Cover the free end of a pulley spindle where it comes through a steel fork leg, and keep its ball bearing in place. All depths are from the leg's outer face, which is 50 mm wide and has four M3 threads on 13 mm radius round the spindle. The bearing's 18 mm flange stands 0.8 mm proud and must keep 0.2 mm of end play. Its fixed outer ring is 14 mm inside; the inner ring turns. The 8 mm spindle ends at 3.3 mm and may float another 2 mm outward as the fork flexes. End load is slight, but mud and splash water are constant. One per product, 600 a year.

The cap must hold the outer ring, miss everything that turns and leave room for the spindle to float. It is a simple turned disc in 6061 aluminium, black anodised, 36 mm in diameter and 7 mm thick.

A recess of 18.2 mm diameter, 1.0 mm deep, fits over the bearing's flange. It centres the cap, and because the flange stands 0.8 mm proud, the required 0.2 mm of play is left when the cap is tight on the leg. The cap can't cock the bearing, since the leg's face takes the clamping.

Inside this a 14 mm pocket leaves the inner ring free. It is 5.6 mm deep, so the spindle at its full outward float of 5.3 mm still clears the end by 0.3 mm. The closed end is 1.4 mm thick and keeps mud out.

Four 3.4 mm holes on 13 mm radius take M3 screws, with 2.2 mm of metal left between hole and recess.

The part in build123d (millimetres):

```python
"""Bearing cap."""

from build123d import *

BEARING_FLANGE_D = 18
BEARING_FLANGE_T = 1.1
BEARING_RINGS = (10.6, 14)
SPOT_DEPTH = 0.3
FLANGE_PLAY = 0.2
BEARING_FACE = BEARING_FLANGE_T - SPOT_DEPTH  # from the fork's outside
CAP_D, CAP_T, CAP_DEPTH, CAP_SCREW_R = 36, 7, 5.6, 13  # far bearing cap


def outline(points, plane=Plane.XY):
    """A closed outline through (x, y); a third number rounds that corner, or chamfers it if negative."""
    with BuildSketch(plane, mode=Mode.PRIVATE) as sketch:
        Polygon(*[p[:2] for p in points], align=None)
        for x, y, size in (p for p in points if len(p) > 2 and p[2]):
            corner = sketch.vertices().sort_by_distance((x, y, 0))[0]
            fillet(corner, size) if size > 0 else chamfer(corner, -size)
    return sketch.sketch


def profile(*points):
    """The half section of a round piece, as (diameter, z) with the corners of outline()."""
    return outline([(d / 2, *rest) for d, *rest in points], Plane.XZ)


COVER_RECESS = BEARING_FACE + FLANGE_PLAY
COVER_SEAT = [(BEARING_RINGS[1], COVER_RECESS), (BEARING_FLANGE_D + FLANGE_PLAY, COVER_RECESS), (BEARING_FLANGE_D + FLANGE_PLAY, 0, -0.2)]  # takes the flange of an F688 bearing

with BuildPart() as cap:
    revolve(profile(*COVER_SEAT, (CAP_D, 0), (CAP_D, CAP_T, -1), (0, CAP_T), (0, CAP_DEPTH), (BEARING_RINGS[1], CAP_DEPTH)), Axis.Z)
    with PolarLocations(CAP_SCREW_R, 4):
        Hole(1.7)

result = cap.part
```
